- Sits between the inner rings of two bearings in a motor and turns with them.
- Datum: the top face of the lower bearing. The upper bearing's underside is 7.6 mm above.
- Inner rings: 6 mm bore, 8.9 mm outside. The shields begin at 9.1 mm and stand still.
- Round it is a fixed bore of 12 mm.
- A 5.99 mm shaft with a 0.3 mm chamfer is pushed through from above, after both bearings are in. By then nobody can reach the spacer to line it up.
- An M3 screw clamps the stack with up to 2,000 N.
- 1,500 a year; low mass.

The difficulty is assembly, because the spacer stands loose and out of reach when the shaft arrives. A rib 11.5 mm across and 1 mm wide keeps it within 0.25 mm of the centre of the 12 mm bore. The 0.3 mm chamfers in its own bore, with the one on the shaft, cover that error. In use the rib turns with 0.25 mm to spare.

The body is 8.4 mm outside, so its ends touch only the inner rings and stay off the shields. The 6.1 mm bore clears the shaft.

Aluminium 6061-T6 is light and strong enough. At the chamfered ends the 2,000 N falls on a ring from 6.7 to 8.4 mm, 20 mm² in all, which is 100 MPa.

It is turned from bar. Its 7.6 mm length sets the distance between the inner rings.

The model, in OpenSCAD:

```openscad
// Spacer.

$fn = 96;

LEAD_IN = 0.3;
BEARING_W = 5;
// undersides of the bearings, from the motor's mounting face
LOWER_BEARING_Z = 2.5;
UPPER_BEARING_Z = 15.1;
SPACER_D = 8.4;
SPACER_BORE = 6.1;
// the rib keeps it in line until the shaft is in
SPACER_RIB_D = 11.5;
SPACER_RIB_W = 1;
SPACER_Z = LOWER_BEARING_Z + BEARING_W;
SPACER_L = UPPER_BEARING_Z - SPACER_Z;

eps = 0.01;

module bore() {
    r = SPACER_BORE / 2;
    rotate_extrude()
        polygon([
            [0, -eps],
            [r + LEAD_IN + eps, -eps],
            [r, LEAD_IN],
            [r, SPACER_L - LEAD_IN],
            [r + LEAD_IN + eps, SPACER_L + eps],
            [0, SPACER_L + eps]
        ]);
}

module spacer() {
    difference() {
        union() {
            cylinder(d = SPACER_D, h = SPACER_L);
            translate([0, 0, SPACER_L / 2])
                cylinder(d = SPACER_RIB_D, h = SPACER_RIB_W, center = true);
        }
        bore();
    }
}

spacer();
```
